A thumb stick on a toy's controller comes up through a round hole in the case. This part joins the stick's lever to its knob and hides the hole. Heights in mm from the stick's pivot.
1. The lever is 4 across with a flat 0.6 deep, from 7 to 12.6. The part must stay on it without a screw.
2. The knob has a bore of 5.08 with a matching 0.6 flat. It sits from 16 upward, and 2.6 of its bore is available. It is glued on.
3. The hole is 25.8 across, through a wall from 7.4 to 9.0. It should stay closed as the stick tilts 20° any way, without rubbing.
4. The stick's body is 16 x 16 up to 4.5, with two side boxes, 10 wide, that reach 11.5 out, up to 2.5.
5. Bear a thumb's 5 N sideways push.
6. 400,000 a year.

A cap that tilts without rubbing has to be a sphere about the pivot. The hole's lower edge is √(12.9² + 7.4²) = 14.9 mm from the pivot, so a radius of 14.3 leaves about 0.6 mm. Inside, the 1.2 mm shell clears the stick's body and boxes at every tilt.

The rim is cut off at 2.2. A rim at 4.2 would cover the hole only up to about 13° of tilt, and at the full 20° a crescent of up to 1.5 mm would open on the far side. With the rim at 2.2, the far side at 20° stands 28.9° above the pivot's level, still below the hole's lower edge at 29.8°, so the hole stays closed. The near side sinks to -2.8, where the boxes' corners are 12.8 mm from the pivot and the shell's inside is at 13.1.

A socket under the crown presses on the lever. Its bore tapers to 3.9 mm with the same flat, so it grips at the top and cannot turn. Above, a 5 mm neck with its own flat takes the knob. A 1.8 mm core hole keeps the neck from being a solid lump that sinks. It is moulded in ABS, parted on the rim.

The part in CadQuery (millimetres):

```python
"""Stick dome."""

import math
import cadquery as cq

DRAFT = 0.6  # ribs, bosses and bores


def tan(degrees):
    return math.tan(math.radians(degrees))


def post(d, root, tip, draft=DRAFT):
    """A drafted post, or the pin of a hole, with its diameter at the tip."""
    height = abs(tip - root)
    cone = cq.Solid.makeCone(
        d / 2 + tan(draft) * height, d / 2, height, cq.Vector(0, 0, root), cq.Vector(0, 0, tip - root)
    )
    return cq.Workplane(obj=cone)


DOME_R = 14.3
DOME_RIM = 2.2  # low enough to cover the case's hole at 20 degrees of tilt
LEVER_D, LEVER_FLAT, LEVER_TOP, NECK_D, NECK_TOP = 4, 0.6, 12.6, 5, 18.6
STRIP_T = 1.2


def keyed(d, root, tip, draft=DRAFT):
    """A round shaft with one flat, as on the sticks' levers."""
    flat = d / 2 - LEVER_FLAT
    beyond_flat = (
        cq.Workplane("XZ")
        .polyline([(flat, tip), (d, tip), (d, root), (flat + tan(draft) * abs(tip - root), root)])
        .close()
        .extrude(d, both=True)
    )
    return post(d, root, tip, draft).cut(beyond_flat)


above_rim = cq.Workplane("XY", origin=(0, 0, DOME_RIM)).box(
    2 * DOME_R, 2 * DOME_R, DOME_R, centered=(True, True, False)
)

dome = (
    cq.Workplane("XY")
    .sphere(DOME_R)
    .cut(cq.Workplane("XY").sphere(DOME_R - STRIP_T))
    .intersect(above_rim)
    .union(post(LEVER_D + 2 * STRIP_T, DOME_R - 0.8, 8.2))
    .union(keyed(NECK_D, DOME_R - 0.8, NECK_TOP))
    .cut(keyed(LEVER_D - 0.1, 8, LEVER_TOP))
    .cut(post(1.8, 8, NECK_TOP - STRIP_T))
)

result = dome
```
